This is the fixed housing of a turntable that carries a loudspeaker on a robot's roof. Heights are from the roof, a 2.5 mm aluminium sheet with a 140 mm opening, open for screws from below.

The bearing is 95 mm outside and 15 high, with its upper face at 45 mm. Its outer ring has eight clearance holes for M4 on an 83 mm circle, screwed from below. Above it goes a shaft seal, 72 mm outside and 8 high. The turning flange starts at 57 mm. A stop inside needs a free radius of 74 mm, and a round base plate of 163.7 mm, 6 thick, must be centred in the mouth.

Somebody may push the loudspeaker with 300 N, 326 mm above the roof. Rain must not get in, through threads either. We build 40 a year.

Bearing, seal and base plate have to share one axis, so I turn all their seats in one piece of 6061-T6. Thick tube as stock saves boring out the middle. It is powder-coated, with seats and threads masked.

The drum is 186 mm across and 55 high, 2 mm below the flange. Its 164 mm bore centres the base plate and clears the stop. The 11 mm wall has room for six M5 threads from below, on a 174 mm circle. The push makes 98 N m, so the most loaded screw sees about 2 x 98 / (6 x 0.087) = 375 N.

The foot is flat: set down dry, it would let rain creep under to the screw holes and the 140 mm opening. So I bed its whole 11 mm ring in polyurethane sealant on the roof, all round the screws too, and the screws are tightened while it is wet. To take the drum off again, the bed has to be cut with a thin blade, and laid anew afterwards.

The bearing hangs under the roof of the drum, in a seat 3 mm deep that centres it. Its eight M4 screws see about 525 N at most, since the push makes 87 N m there. The roof there is 10 mm thick and the threads are blind, so no water comes through. The same 10 mm hold the seal in a 72 mm bore.

The upper edge is sloped in two steps, which takes off the sharp corner. These slopes are only 4 mm wide and the top inside them is flat, so some rain stays there, and the shaft seal has to keep it out.

The part in build123d (millimetres):

```python
"""Pan drum."""

import math
from build123d import *

LEAD = 0.5  # lead-in chamfer
PITCH = {2.5: 0.45, 3: 0.5, 4: 0.7, 5: 0.8, 6: 1, 8: 1.25, 10: 1.5, 12: 1.75, 16: 2, 20: 1.5}  # M20 is the fine thread of cable glands
DRUM_D = 186
DRUM_H = 55
DRUM_TOP_T = 10
DRUM_SCREW_R = 87
PAN_BASE_D = 164
PAN_BEARING, PAN_BEARING_SCREWS, PAN_SEAL = (35, 95, 15), (22.5, 41.5), (60, 72, 8)  # crossed rollers
CUT = Mode.SUBTRACT


def polar(r, angle):
    return r * math.cos(math.radians(angle)), r * math.sin(math.radians(angle))


def ring(r, count, start=0):
    return [polar(r, start + 360 * k / count) for k in range(count)]


def facing(point, way):
    return Location(Plane(point, z_dir=way))


def half_section(*points):
    """The (r, z) outline of a round piece."""
    return Face(Wire.make_polygon([(r, 0, z) for r, z in points]))


def tapped(d, depth):
    """A blind thread down from the current places, with the tap drill's run-out and point."""
    core, floor = (d - PITCH[d]) / 2, -depth - 2 * PITCH[d]
    section = half_section((0, 0), (d / 2, 0), (d / 2, -depth), (core, -depth), (core, floor), (0, floor - 0.6 * core))
    add(Solid.revolve(section, 360, Axis.Z), mode=CUT)


DRUM_SCREWS = ring(DRUM_SCREW_R, 6, 50)
OUTER_RING_SCREWS = ring(PAN_BEARING_SCREWS[1], 8, 22.5)

r, ceiling, seat = DRUM_D / 2, DRUM_H - DRUM_TOP_T, PAN_BEARING[1] / 2 + 0.02
with BuildPart() as drum:  # its whole foot is bedded in sealant on the roof
    revolve(half_section((PAN_BASE_D / 2, 0), (r, 0), (r, DRUM_H - 4), (r - 1.2, DRUM_H - 1.2), (r - 4, DRUM_H), (PAN_SEAL[1] / 2 + LEAD, DRUM_H), (PAN_SEAL[1] / 2, DRUM_H - LEAD), (PAN_SEAL[1] / 2, ceiling),
                         (seat, ceiling), (seat, ceiling - 3 + LEAD), (seat + LEAD, ceiling - 3), (PAN_BASE_D / 2, ceiling - 3)), Axis.Z)
    with Locations(*[facing((*p, 0), (0, 0, -1)) for p in DRUM_SCREWS]):
        tapped(5, 11)
    with Locations(*[facing((*p, ceiling), (0, 0, -1)) for p in OUTER_RING_SCREWS]):
        tapped(4, 6.3)

result = drum.part
```
